One vacuum line has to feed up to twelve small tubes on a moving gripper arm. The part sits on top of the arm, a tube 25 mm wide with 2 mm walls. Two 4.5 mm holes in the arm's top, 112 mm apart on its centreline, take M4 × 8 screws from inside.

The tubes push on to M5 barbs with a 4 mm thread, a 7 mm hexagon and a 2 mm bore. They leave upward, and fingers must get between them. The supply fitting is G1/8 with a 6 mm thread and comes in along the arm from one end; the other end should be open for cleaning, with a 7 mm long plug. Tubes must be tied down near both ends.

Vacuum is 0.7 bar below atmosphere. Keep the part within 40 mm above the arm and 220 mm along it. One per machine, 50 a year.

A single gallery with a row of ports above it needs only straight drilling. I mill the block from 6061 flat bar, 190 × 20 × 26, drill it in a jig and anodise it.

The gallery is 8.8 mm, which is also the drill size for the G1/8 threads. Its 61 mm² exceeds the twelve barb bores together, 38 mm², so the far ports are not starved. It is drilled from both ends, which halves the drill's reach and leaves a thread at each end for fitting and plug.

Twelve M5 ports at 14 mm pitch leave room between the hexagons. They are 7 deep and break into the gallery, whose axis is 16 mm above the base. The two M4 holes below are blind and stop 2.5 mm short of it, so they cannot leak. A 4.5 mm cross hole near each end takes a cable tie.

The model, in CadQuery:

```python
"""Manifold."""

import cadquery as cq

G18 = 9.728  # G1/8 pipe thread, ISO 228
PITCH = {4: 0.7}
MANIFOLD_L = 190
MANIFOLD_W = 20
MANIFOLD_H = 26
PORTS = 12
PORT_PITCH = 14
GALLERY_D, GALLERY_Z, MANIFOLD_SCREW_X, MANIFOLD_EYE_X = 8.8, 16, 56, 84


def both(half):
    return [(-half, 0), (half, 0)]


result = (
    cq.Workplane("XY")
    .box(MANIFOLD_L, MANIFOLD_W, MANIFOLD_H, centered=(True, True, False))
    # gallery, tapped at both ends
    .faces(">X").workplane(origin=(0, 0, GALLERY_Z))
    .cboreHole(GALLERY_D, G18, 9)
    .faces("<X").workplane(origin=(0, 0, GALLERY_Z))
    .hole(G18, 9)
    # ports
    .faces(">Z").workplane(origin=(0, 0, 0))
    .rarray(PORT_PITCH, 1, PORTS, 1)
    .hole(5, 7)
    # blind M4 screw holes, with the tapping drill running on past the thread
    .faces("<Z").workplane(origin=(0, 0, 0))
    .pushPoints(both(MANIFOLD_SCREW_X))
    .cboreHole(4 - PITCH[4], 4, 7, depth=7 + 3 * PITCH[4])
    # for cable ties
    .faces("<Y").workplane(origin=(0, 0, 5.5))
    .pushPoints(both(MANIFOLD_EYE_X))
    .hole(4.5)
)
```
